Coolant climbs through two concentric glass coils in a condenser and has to come back down to an outlet near the bottom. Please design the piece that collects it at the top and leads it down the middle.

Use the common axis, and the outlet's height as zero. The coils end at height 218.5 mm, on one radial line, 28 and 15 mm from the axis. Both are 8 mm tube with 6 mm bore and point the same way, square to that line. The outlet tube, 9 mm outside and 6 mm bore, begins 9 mm from the axis, turned 72 degrees from the line toward the side the coil ends point to. All joints are permanent.

The inner coil has 22 mm of clear width and is slid over your piece from below before the outlet tube goes on. The whole set then slides into a vessel of 75 mm bore.

Coolant reaches 1 bar above the atmosphere, with vacuum and solvent vapour outside; autoclave at 121 °C. 300 sets a year.

One piece gathers both coils, so only one tube has to come down. It is borosilicate, joined in the flame from straight tubes, and so fuses to the coils and stands the autoclave.

The down tube is 11 mm outside with 8 mm bore, closed round at both ends. It leaves 5.5 mm all round inside the inner coil for vapour. At the top, one straight 9.5 mm arm serves both coils: each stub is half as long as its coil's radius, 14 and 7.5 mm, so both stubs end on the same slanting line through the axis. The arm is wider than the 8 mm stubs that enter its side. Its closed end stays 1.4 mm inside the vessel's bore.

The outlet stub stops 9 mm from the axis. Its corners then lie 10.1 mm out and pass through the coil's 11 mm radius.

Pressure matters little: 0.2 x 3 / 1 = 0.6 MPa in the stubs, which have the thinnest wall.

CAD program (OpenSCAD, mm):

```openscad
// Return tube. The outlet lies at z = 30, so every z here is 30 mm more than the height above the outlet.

$fn = 96;

COIL_RS = [28, 15];
COIL_D = 8;
COIL_WALL = 1;
COIL_PITCH = 11;
COIL_TURNS = 19.5;
COIL_Z = 34;
COIL_TOP = COIL_Z + COIL_TURNS * COIL_PITCH;
RETURN_D = 11;
RETURN_ZS = [25, COIL_TOP + 6];
OUTLET_STUB = 9;  // the stub passes through the inner coil
OUTLET_TURN = -18;
HEADER = [COIL_RS[0], COIL_RS[0] / 2];
eps = 0.1;

// Each tube is drawn solid: its outside, or its bore if inner is true.

module pipe(d, length, wall = 1.5, inner = false) {
    e = inner ? eps : 0;
    translate([0, 0, -e])
        cylinder(r = d / 2 - (inner ? wall : 0), h = length + 2 * e);
}

// A glass tube that is closed round about z = 0.
module blind_pipe(d, length, wall = 1.5, inner = false) {
    r = d / 2 - (inner ? wall : 0);
    top = length + (inner ? eps : 0);
    rotate_extrude()
        intersection() {
            union() {
                circle(r);
                translate([-r, 0]) square([2 * r, top]);
            }
            translate([0, -r]) square([r, top + r]);
        }
}

// A glass tube that is closed round about both ends.
module closed_pipe(d, z0, z1, wall = 1.5, inner = false) {
    r = d / 2 - (inner ? wall : 0);
    rotate_extrude()
        intersection() {
            hull()
                for (z = [z0, z1])
                    translate([0, z]) circle(r);
            translate([0, z0 - r]) square([r, z1 - z0 + 2 * r]);
        }
}

module rearward() {
    rotate([-90, 0, 0]) children();
}

module return_tubes(inner = false) {
    closed_pipe(RETURN_D, RETURN_ZS[0], RETURN_ZS[1], inner = inner);

    // water outlet
    translate([0, 0, COIL_Z - 4])
        rotate([0, 0, OUTLET_TURN])
            rearward() pipe(9, OUTLET_STUB, inner = inner);

    // header, from its closed end to the axis
    translate([HEADER[0], HEADER[1], COIL_TOP])
        rotate([0, 90, atan2(-HEADER[1], -HEADER[0])])
            blind_pipe(9.5, norm(HEADER), 1.3, inner);

    // ends of the coils
    for (r = COIL_RS)
        translate([r, 0, COIL_TOP])
            rearward() pipe(COIL_D, r / 2, COIL_WALL, inner);
}

difference() {
    return_tubes();
    return_tubes(inner = true);
}
```
